All wiring of a robot arm starts at a row of nine 31-contact Micro-D sockets, and this bracket holds them upright on the arm's shoulder. Seen from the front, the datum is the left of two M5 threads in the level top below; the other is 80 mm to its right. The sockets stand upright at 15 mm pitch, from 6 mm left to 114 mm right of the datum, and mount from the front on a 3 mm panel, whose front stands 16 mm behind the threads, with jackposts 14.16 mm above and below their middles. Below them, eight flat cables turn sideways between 54 and 90 mm above the top. A cable support needs two M3 threads, 116 mm right, at heights of 38 and 70 mm. Plugs are pushed in from behind with up to 100 N. Two a year.

The sockets fix the panel's thickness, and the bracket needs one upright face and one foot, so it is laser-cut from 3 mm sheet and bent once. I choose 5052 aluminium because it takes the 4 mm inside radius; 7075-T6 would crack there.

The face is 136 mm wide and 142 high. The sockets' middles lie at 118 mm, so their flanges end 101 mm up and the cables have room to turn below. The jackposts' 3.2 mm holes run into the shell's opening, because the web between them would be too thin to cut. Between neighbouring openings 8.4 mm remain.

The foot points forward, 29 mm deep, with clearance holes for two M5 screws. A 100 N push at socket height gives about 12 N·m. The rightmost socket stands 34 mm outside the right screw, so there nearly all of it can fall on that screw and the 82 mm of foot nearest to it: some 100 MPa, against a yield of about 190.

CAD program (CadQuery, mm):

```python
"""Connector frame. It stands on its foot, with its back on y = 0 and its front toward -y. The datum, the left M5 thread, is at x = -30, y = -19."""

import cadquery as cq

CLEAR = {3: 3.4, 4: 4.5, 5: 5.5, 6: 6.6, 8: 9, 10: 11, 12: 13.5}
FRAME_X = 24
FRAME_W = 136
FRAME_H = 142
FRAME_FOOT = 29
FRAME_T = 3
FRAME_BEND = 4
FRAME_SCREWS = ((-30, -19), (50, -19))
BANK_PITCH, BANK_Z, SUPPORT_SCREWS = 15, 118, ((86, 38), (86, 70))
PLUG_SCREW = 14.16
PLUG_CUTOUT = (6.6, 24.3)
PLUG_CORNER = 1.5
JACK_HOLE = 3.2

BANK = [(FRAME_X + (k - 4) * BANK_PITCH, BANK_Z) for k in range(9)]

front = cq.Workplane("XZ", origin=(0, -FRAME_T, 0))


def plug_cutouts(plugs):
    """The jackposts' holes run into the shell's opening, as the laser leaves no web so thin."""
    shell = cq.Sketch().rect(*PLUG_CUTOUT).vertices().fillet(PLUG_CORNER)
    openings = front.pushPoints(plugs).placeSketch(shell).extrude(-FRAME_T)
    jackposts = (
        front.pushPoints(plugs)
        .slot2D(2 * PLUG_SCREW + JACK_HOLE, JACK_HOLE, 90)
        .extrude(-FRAME_T)
    )
    return openings.union(jackposts)


bracket = (
    cq.Workplane("YZ", origin=(FRAME_X, 0, 0))
    .polyline([(0, 0), (0, FRAME_H), (-FRAME_T, FRAME_H), (-FRAME_T, FRAME_T), (-FRAME_FOOT, FRAME_T), (-FRAME_FOOT, 0)])
    .close()
    .extrude(FRAME_W / 2, both=True)
)
bracket = (
    bracket.edges(cq.selectors.NearestToPointSelector((FRAME_X, -FRAME_T, FRAME_T)))
    .fillet(FRAME_BEND)
    .edges(cq.selectors.NearestToPointSelector((FRAME_X, 0, 0)))
    .fillet(FRAME_T + FRAME_BEND)
)

support_holes = front.pushPoints(SUPPORT_SCREWS).circle(3 / 2).extrude(-FRAME_T)
foot_holes = cq.Workplane("XY").pushPoints(FRAME_SCREWS).circle(CLEAR[5] / 2).extrude(FRAME_T)

result = bracket.cut(plug_cutouts(BANK)).cut(support_holes).cut(foot_holes)
```
